Between a trimmer head's housing and the guard below it goes a closing ring; heights are from the guard's flat top, angles from the outward direction, anticlockwise seen from above. The housing's rim is at 12 mm, 102 mm inside and 110 mm outside. It has holes for radial 2.9 mm screws at height 20, at 0° and ±140°, and at ±140° tabs 3.6 mm wide and 1.8 mm thick, flush with its outside, that hang 2.5 mm below the rim. The guard is 3 mm thick, with a 74 mm bore that must stay open for the motor's neck and its air, and four holes for 3.5 mm screws from below on 46 mm radius, at 22.5° and every 90° on. When the guard hits a post, 75 N at 162 mm radius twists the joint with 12 N m. Two rings a year, in dust and cut grass.

Twelve newton metres must pass from guard to housing through a ring only 12 mm high. PA12 powder forms its walls, lugs and notches in one piece, and is tough enough for tapping screws.

The ring is a channel with a 3 mm floor and a 3 mm wall round the 74 mm bore. A spigot of 101.6 mm enters the housing by 3 mm and centres it. Three lugs rise to height 25 behind the housing's wall, 7 mm thick where the radial screws bite. Each screw then takes 12 / (3 x 0.051), about 78 N, or 4 MPa on the nylon. Two notches 4 mm wide receive the tabs, so the ring fits only one way round. Four full-height blocks, 9 mm wide, tie the channel's walls together and hold the guard's screws over 12 mm.

The part in OpenSCAD (millimetres):

```openscad
// Head ring.

$fn = 96;
RING_FN = 180;  // 2 degrees a facet, so the lugs' facets line up with the ring's
eps = 0.01;

// for tapping screws in plastics
PILOT_2_9 = 2.3;
PILOT_3_5 = 2.7;
FIT = 0.2;  // play a side where a printed piece is pushed on
LEAD_IN = 0.5;
HOUSING_ROOM_R = 51;
RING_H = 12;
RING_R = 56;
RING_TOP_R = 54.5;
RING_BORE_R = 37;
RING_WALL = 3;
RING_LUGS = [140, -140, 0];
RING_SCREW_Z = 20;
RING_SCREW_R = 53.5;
RING_LUG = [7, 12, 13];  // depth, angle, height above the ring
RING_NOTCH = [4, 5, 3];  // width, height, depth
GUARD_SCREW_R = 46;
GUARD_SCREWS = 4;
GUARD_T = 3;

spigot = HOUSING_ROOM_R - FIT;
inner = RING_BORE_R + RING_WALL;

module body() {
    rotate_extrude($fn = RING_FN)
        polygon([
            [RING_BORE_R, 0], [RING_R, 0], [RING_TOP_R, RING_H],
            [spigot, RING_H], [spigot, RING_H + 2.5],
            [spigot - LEAD_IN, RING_H + 3], [spigot - 2, RING_H + 3],
            [spigot - 2, RING_WALL], [inner, RING_WALL],
            [inner, RING_H], [RING_BORE_R, RING_H]
        ]);
}

module lug() {
    top = RING_H + RING_LUG[2];
    rotate([0, 0, -RING_LUG[1] / 2])
        rotate_extrude(angle = RING_LUG[1], $fn = RING_FN)
            polygon([
                [spigot - RING_LUG[0], 1], [spigot, 1],
                [spigot, top - 1], [spigot - 1, top],
                [spigot - RING_LUG[0], top]
            ]);
}

module at_guard_screws() {
    for (k = [0 : GUARD_SCREWS - 1])
        rotate([0, 0, (k + 0.25) * 360 / GUARD_SCREWS])
            translate([GUARD_SCREW_R, 0, 0])
                children();
}

difference() {
    union() {
        body();
        at_guard_screws()
            translate([0, 0, RING_H / 2])
                cube([spigot - inner + 3, 9, RING_H], center = true);
        for (angle = RING_LUGS)
            rotate([0, 0, angle])
                lug();
    }

    // notches in the rim, open at the top
    for (angle = [RING_LUGS[0], RING_LUGS[1]])
        rotate([0, 0, angle])
            translate([RING_TOP_R - RING_NOTCH[2] / 2, -RING_NOTCH[0] / 2, RING_H - RING_NOTCH[1]])
                cube([RING_NOTCH[2], RING_NOTCH[0], RING_NOTCH[1] + eps]);

    // screws through the lugs
    for (angle = RING_LUGS)
        rotate([0, 0, angle])
            translate([RING_SCREW_R, 0, RING_SCREW_Z])
                rotate([0, -90, 0])
                    cylinder(d = PILOT_2_9, h = 12);

    // screws of the guard
    at_guard_screws()
        translate([0, 0, -GUARD_T])
            cylinder(d = PILOT_3_5, h = RING_H + GUARD_T + eps);
}
```
